Three motor wires run along the top of each quadcopter arm, where branches and broken propellers can cut them. I want a guard over them, 1,200 a year, and the pilot should be able to see a damaged wire without removing it.

Distances are along the arm from the frame's centre. The arm's top is flat and 10.5 mm wide, with 0.4 mm bevels. The frame plates end at 34.5 mm, and the wires climb off the arm in the next 5 mm. A sleeve round the wires begins at 91.2 mm. The wires are 1.7 mm thick and lie side by side, 5.4 mm across in all, with their tops 2.25 mm above the arm.

No holes may be made in the arm, and the guard must come off when an arm is changed. Cost matters more than looks.

The guard has one section from end to end, so it can be sawn from an extruded channel with no mould. At 51.5 mm each, a year's supply is 62 m. Smoked polycarbonate takes knocks and still shows the wires.

The channel is 10.2 mm wide, almost the full arm, and open below. Inside it is 7.8 mm wide at the foot and 2.4 mm high, so the row of wires lies free with 0.15 mm above it. The roof is 1 mm thick and the side walls 1.2 mm at the foot, where they stand on adhesive tape. The arm's bevels leave a flat 9.7 mm wide, so 0.95 mm of each wall bears on the tape and the outer 0.25 mm overhangs the bevel. The upper sides slope inward, so a branch slides over instead of catching.

It covers the arm from 39.5 to 91 mm. That leaves the wires room to climb at one end and stops just short of the sleeve at the other.

The part in build123d (millimetres):

```python
"""Wire cover. x runs outward along the arm from the cover's inner end, which lies 39.5 mm from the frame's centre; z is up from the underside of its walls."""

from build123d import *

COVER_L = 51.5
COVER = [(5.1, 0), (5.1, 1.6), (3.6, 3.4), (-3.6, 3.4), (-5.1, 1.6), (-5.1, 0), (-3.9, 0), (-3.9, 1.4), (-3.1, 2.4), (3.1, 2.4), (3.9, 1.4), (3.9, 0)]


def profile(rows, plane=Plane.XY):
    """A flat outline through rows of (u, v, corner radius)."""
    if sum(a[0] * b[1] - a[1] * b[0] for a, b in zip(rows, [*rows[1:], rows[0]])) < 0:
        rows = rows[::-1]
    with BuildSketch() as outline:
        Polygon(*[row[:2] for row in rows], align=None)
        for u, v, radius in (row for row in rows if len(row) > 2 and row[2]):
            fillet(outline.vertices().sort_by_distance((u, v, 0))[0], radius)
    return plane * outline.sketch


with BuildPart() as cover:
    extrude(profile(COVER, Plane.YZ), COVER_L)

result = cover.part
```
